- Two half-lapped leg levers turn on this pin like scissor blades; it must keep the lap closed without pinching it.
- Levers: 30 mm over both outer faces. Each has a bush of 10 mm bore, and the middles of the bushes' seats are 13 mm apart.
- Load: 5.5 kN from one lever to the other, 7.5 kN at most. The offset tries to tilt the levers apart.
- Movement: 90° in all, slow, many times a day.
- Room with the leg folded: rails stand 24 mm from the lap's middle on both sides. Beyond that, nothing may reach more than 8 mm from the pin's axis.
- Must not work loose; wet, 90 °C.
- 240 a year.

The levers need a fixed end play however hard the joint is tightened. So the pin has a shoulder: a 9.96 mm shank, 30.2 mm long, for levers of 30 mm. A self-locking M8 nut draws a thick washer against the shoulder, and at least 0.2 mm stays free.

An E-clip would be a poor stop here, because the offset load pushes the levers apart. The 16 mm head and the broad washer hold them together.

Shear is 7,500 / 78 mm² = 96 MPa. The offset adds bending, and the dry bushes want a hard surface, so the pin is of 420, quenched and tempered.

The head is only 2.5 mm high, with two flats for a 13 mm spanner, and stays inside the rails. On the other side the M8 nut measures 7.5 mm to its corners, within the 8 mm allowed.

Shank and thread are turned from bar, and the flats are milled.

CAD program (CadQuery, mm):

```python
"""Cross pin. The self-locking nut, at 5 N m, draws the washer against the shoulder and leaves the levers free.

The head's underside is at z = 0, the lap's middle at z = 15.1.
"""

import cadquery as cq

LEAD_IN = 0.5
ARM_WIDTH = 30
PIN, PIN_PLAY, PIN_HEAD, PIN_HEAD_HEIGHT = 10, 0.04, 16, 2.5
CROSS_GRIP = ARM_WIDTH + 0.2
CROSS_THREAD = 8
CROSS_THREAD_LENGTH = 15


def section(points):
    """Half the section of a turned piece, as (diameter, z)."""
    return cq.Workplane("XZ").polyline([(d / 2, z) for d, z in points]).close()


d, end, core = PIN - PIN_PLAY, CROSS_GRIP + CROSS_THREAD_LENGTH, CROSS_THREAD - 1.8
part = section([(0, -PIN_HEAD_HEIGHT), (PIN_HEAD - 1, -PIN_HEAD_HEIGHT), (PIN_HEAD, LEAD_IN - PIN_HEAD_HEIGHT), (PIN_HEAD, 0), (d, 0),
                (d, CROSS_GRIP - 0.15), (d - 0.3, CROSS_GRIP), (core, CROSS_GRIP), (core, CROSS_GRIP + 2), (CROSS_THREAD, CROSS_GRIP + 2),
                (CROSS_THREAD, end - 1), (CROSS_THREAD - 2, end), (0, end)]).revolve(360, (0, 0, 0), (0, 1, 0))
flats = (  # flats for a spanner of 13
    cq.Workplane("XY")
    .pushPoints([(side * PIN_HEAD / 2, 0) for side in (-1, 1)])
    .rect(PIN_HEAD - 13, PIN_HEAD)
    .extrude(-PIN_HEAD_HEIGHT)
)

result = part.cut(flats)
```
